Pupils open a robot car's roof to change its cells, build brick models on it, and lift the car by it. Design that lid. In mm: x back from the opening's front edge, depth down from the roof's surface.

- Opening: 62.0 long, 68.3 wide. Side ledges at depth 1.5 stand 2 inward, from x 2.2 to 57.8.
- Rear: a fixed header, 1.8 thick, begins at x 62.0.
- Front: the header has a notch 9 wide back to a wall at x -4.3. A slot in that wall, 8.3 wide, has its upper edge at depth 5.0. The wall ends at depth 1.9, and from there the windshield slopes down and forward.
- Below: a cell holder's top at depth 18, x 1.2 to 47.2. Only its end walls, 58 apart outside and 1.5 thick, may take load.
- On top: brick studs 4.8 across on an 8 grid for a 100 g model, and two roof rails to grip.
- Loads: 50 N down; 20 N up on the rails.
- Opened by hand, without tools; 10,000 a year.

Lid, studs, rails and latch are one ABS moulding, so there are no small parts to lose when the cells are changed. Side slides open the rails, and a front slide opens the recess between the latch's tab and its hook.

The panel is 61.6 x 68 and 1.8 thick. Two rear tongues reach 1.8 under the header; the lid tilts in and snaps down at the front.

The latch is a V-shaped spring with a thumb tab. Its hook bites 1.2 into the slot, with 0.3 play. Of a 20 N pull at the rails' middle, the hook takes 20 x 33/68 = 10 N. Just behind the bend, where the rear leg is 1.8 thick, that gives 10 x 5.9 / 4.0 mm³ = 15 MPa, which ABS bears easily. The rear leg thickens to 3.1 at the lid, where the lever is longer.

An arched rib, 1.3 thick, stands 0.3 above the holder's end walls. A hand's 50 N, spread over the studs, bends panel and rib with 25 x (32.1 - 7.2) = 620 N mm; 620 / 20 mm³ = 31 MPa, under the 40 or so at which ABS yields. The side ledges carry this load, as the rib's feet, within 5 of them, sink only about 0.2. A harder push sets the feet on the end walls, and the cells stay unloaded.

Sixteen studs stand in two groups of two by four. Each has a hole from below, 2.4 across and 2.1 deep, against sink marks. The two holes next to the latch are cut through its root to their full 2.4. Left whole, the root would fill their edge, up to 0.6 in, and leave an undercut 0.3 high above the filling, which no core pin can form.

CAD program (CadQuery, mm):

```python
"""Roof lid.

Profiles are drawn in the car's x and z, with z up: the opening's front edge is at x 58.2, the roof's surface at z 88.
The solid's own origin lies 29.8 behind that edge, 0.3 above that surface and midway across.
"""

from math import radians, tan
import cadquery as cq

HALF = 40
WALL = 1.8
DRAFT = 1
ROOF_Z, CABIN_HALF = 88, 34
LID_FROM, LID_TO, LID_MID, LID_TOP, LID_UNDER = 58.4, 120, 88, 88.3, 86.5
RAIL_IN, RAIL_OUT, RAIL_TOP, RAIL_UNDER = 25.4, 30, 93.6, 91.2
RAIL_SIDE = [(59.4, 87.7, 0), (65.2, RAIL_TOP, 8), (110.8, RAIL_TOP, 8), (117, 87.7, 0)]
RAIL_GAPS = [(65.8, 87.3), (88.7, 110.4)]
RAIL_CORES = [(x, s * (RAIL_IN + RAIL_OUT) / 2) for x in (-24.6, 24.8) for s in (-1, 1)]
STUD_D, STUD_H, STUD_PITCH, STUD_GROUPS = 4.8, 1.8, 8, (-20, 20)
LATCH_W, LATCH_X, NOTCH_X, THUMB_X = 8, 54.2, 53.9, 50.7
LATCH_LOW = 71
LATCH_LEAN = 1.5
HOOK_Z = 82.7
HOOK_OUT = 1.5
LATCH_T, LATCH_BEND_T, LATCH_ROOT_T = 1.2, 1.7, 3.1  # at the hook, round the bend and at the lid
LID_TONGUE_Y, LID_TONGUE_W = 13, 8
HOLDER_X = 82.4
HOLDER_Z = 55
HOLDER_L = 58
HOLDER_H = 30
CELL_PITCH = 15
HOLDER_TOP = HOLDER_Z + HOLDER_H / 2


def profile(points):
    """A closed outline through (u, v) or (u, v, corner radius) points."""
    points = [(*p, 0)[:3] for p in points]
    if sum(a[0] * b[1] - a[1] * b[0] for a, b in zip(points, points[1:] + points[:1])) < 0:
        points.reverse()
    sketch = cq.Sketch().polygon([p[:2] for p in points + points[:1]])
    for u, v, r in points:
        if r:
            sketch.reset().vertices(cq.selectors.NearestToPointSelector((u, v, 0))).fillet(r)
    return sketch.reset()


def side_prism(points, y0, y1):
    """A side profile drawn across the car from y0 to y1, in the lid's coordinates."""
    return cq.Workplane("XZ", origin=(-LID_MID, y1, -LID_TOP)).placeSketch(profile(points)).extrude(y1 - y0)


def drafted_box(u0, u1, v0, v1, z0, z1, angle=DRAFT):
    """A box that narrows from z0 to z1."""
    d = abs(z1 - z0) * tan(radians(angle))
    return (
        cq.Workplane("XY", origin=((u0 + u1) / 2, (v0 + v1) / 2, z0))
        .rect(u1 - u0, v1 - v0)
        .workplane(offset=z1 - z0)
        .rect(u1 - u0 - 2 * d, v1 - v0 - 2 * d)
        .loft(ruled=True)
    )


LATCH_KNEE, LATCH_FOOT = HOOK_Z - 3.6, LATCH_X + LATCH_LEAN
LATCH_SLOT = [(LID_FROM, LID_TOP), (LID_FROM - 0.15, LATCH_LOW + LATCH_BEND_T, 0.5), (LATCH_FOOT + LATCH_T, LATCH_LOW + LATCH_BEND_T, 0.5),
              (LATCH_X + LATCH_T + 0.1, LATCH_KNEE)]
LATCH_SIDE = [(LID_FROM + 5, LID_TOP), *LATCH_SLOT, (LATCH_X + LATCH_T, 87.9, 1), (THUMB_X, 87.6, 0.7), (THUMB_X, 86.3, 0.4),
              (NOTCH_X, 86.25), (NOTCH_X, HOOK_Z), (LATCH_X - HOOK_OUT, HOOK_Z), (LATCH_X - HOOK_OUT, HOOK_Z - 0.3), (LATCH_X + 0.1, LATCH_KNEE),
              (LATCH_FOOT, LATCH_LOW, 1.8), (LID_FROM + LATCH_BEND_T - 0.15, LATCH_LOW, 2.2), (LID_FROM + LATCH_ROOT_T, LID_UNDER, 1), (LID_FROM + 5, LID_UNDER)]
LID_RIB_X, LID_RIB_T = HOLDER_X + CELL_PITCH / 2, 1.3
LID_RIB_HALF = [(HOLDER_L / 2 + 2, LID_UNDER), (HOLDER_L / 2 + 1.5, HOLDER_TOP + 0.3, 0.5), (HOLDER_L / 2 - 4, HOLDER_TOP + 0.3, 1), (HOLDER_L / 2 - 12, LID_UNDER - 5, 6)]
LID_TONGUE = [(LID_TO - 4, LID_UNDER + 0.2), (LID_TO, LID_UNDER + 0.2), (LID_TO, ROOF_Z - WALL - 0.15), (LID_TO + 1.2, ROOF_Z - WALL - 0.15),
              (LID_TO + 2, ROOF_Z - WALL - 0.6), (LID_TO + 2, ROOF_Z - WALL - 1.4), (LID_TO - 2, ROOF_Z - WALL - 1.4)]
CROWN_FROM = RAIL_IN - 0.5


def lid_level(y):
    """The roof lid's top falls toward its two sides."""
    return -(LID_TOP - ROOF_Z) * max(abs(y) - CROWN_FROM, 0) / (CABIN_HALF - CROWN_FROM)


def rail_gap(x0, x1):
    """One of the two openings under a rail; it widens outward."""
    sections = []
    for y in (CROWN_FROM, CABIN_HALF + 1):
        d = (y - CROWN_FROM) * tan(radians(1.5))
        low, high = LID_TOP + lid_level(y), RAIL_UNDER + d
        slant0, slant1 = (1.2, 0) if x0 < LID_MID else (0, 1.2)
        points = [(x0 - d, low), (x1 + d, low), (x1 + d - slant1, high, 2), (x0 - d + slant0, high, 2)]
        sections.append(profile(points).moved(cq.Location(cq.Vector(0, 0, -y))))
    return cq.Workplane("XZ", origin=(-LID_MID, 0, -LID_TOP)).placeSketch(*sections).loft(ruled=True)


def latch_width():
    return drafted_box(-80, 0, -LATCH_W / 2, LATCH_W / 2, 0, LATCH_LOW - LID_TOP - 1)


def make_roof_lid():
    """Battery lid with two rails and sixteen brick studs. Two tongues hold its rear edge, a thumb latch its front."""
    x0, x1, under = LID_FROM - LID_MID, LID_TO - LID_MID, LID_UNDER - LID_TOP
    section = [(-CABIN_HALF, under), (CABIN_HALF, under), (CABIN_HALF, lid_level(CABIN_HALF)), (CROWN_FROM, 0), (-CROWN_FROM, 0), (-CABIN_HALF, lid_level(CABIN_HALF))]

    lean, high = 0.4, RAIL_TOP - LID_TOP
    across = [(RAIL_IN + 0.05, -1), (RAIL_OUT - 0.05, -1), (RAIL_OUT - lean, high + 0.05, 1.2), (RAIL_IN + lean, high + 0.05, 1.2)]
    rail = side_prism(RAIL_SIDE, RAIL_IN, RAIL_OUT).intersect(
        cq.Workplane("YZ").placeSketch(profile(across)).extrude(40, both=True)
    )

    lid = (
        cq.Workplane("YZ", origin=(x0, 0, 0))
        .polyline(section)
        .close()
        .extrude(x1 - x0)
        .edges("|Z")
        .fillet(1)
        .union(rail)
        .union(rail.mirror("XZ"))
    )
    for gap in RAIL_GAPS:
        opening = rail_gap(*gap)
        lid = lid.cut(opening).cut(opening.mirror("XZ"))
    core = cq.Solid.makeCone(1.2, 1.1, 3.2)
    lid = lid.cut(
        cq.Workplane("XY", origin=(0, 0, under)).pushPoints(RAIL_CORES).eachpoint(lambda loc: core.moved(loc), True)
    )

    # The latch comes before the studs, whose holes are cut through its root
    lid = lid.union(side_prism(LATCH_SIDE, -LATCH_W, LATCH_W).intersect(latch_width()))
    for x in STUD_GROUPS:
        studs = (
            cq.Workplane("XY", origin=(x, 0, 0))
            .rarray(STUD_PITCH, STUD_PITCH, 2, 4)
            .circle(STUD_D / 2)
            .extrude(STUD_H)
            .edges(">Z")
            .fillet(0.25)
        )
        holes = (
            cq.Workplane("XY", origin=(x, 0, under))
            .rarray(STUD_PITCH, STUD_PITCH, 2, 4)
            .circle(1.2)
            .extrude(WALL + 0.3)
        )
        lid = lid.union(studs).cut(holes)

    # Tongues, and the rib over the battery holder
    for s in (-1, 1):
        lid = lid.union(side_prism(LID_TONGUE, s * LID_TONGUE_Y - LID_TONGUE_W / 2, s * LID_TONGUE_Y + LID_TONGUE_W / 2))
    rib_x = LID_RIB_X - LID_MID
    arch = profile([*LID_RIB_HALF, *[(-y, *rest) for y, *rest in reversed(LID_RIB_HALF)]])
    rib = (
        cq.Workplane("YZ", origin=(rib_x - 1, 0, -LID_TOP))
        .placeSketch(arch)
        .extrude(2)
        .intersect(drafted_box(rib_x - LID_RIB_T / 2, rib_x + LID_RIB_T / 2, -HALF, HALF, under, HOLDER_TOP - LID_TOP, 0.6))
    )
    return lid.union(rib)


result = make_roof_lid()
```
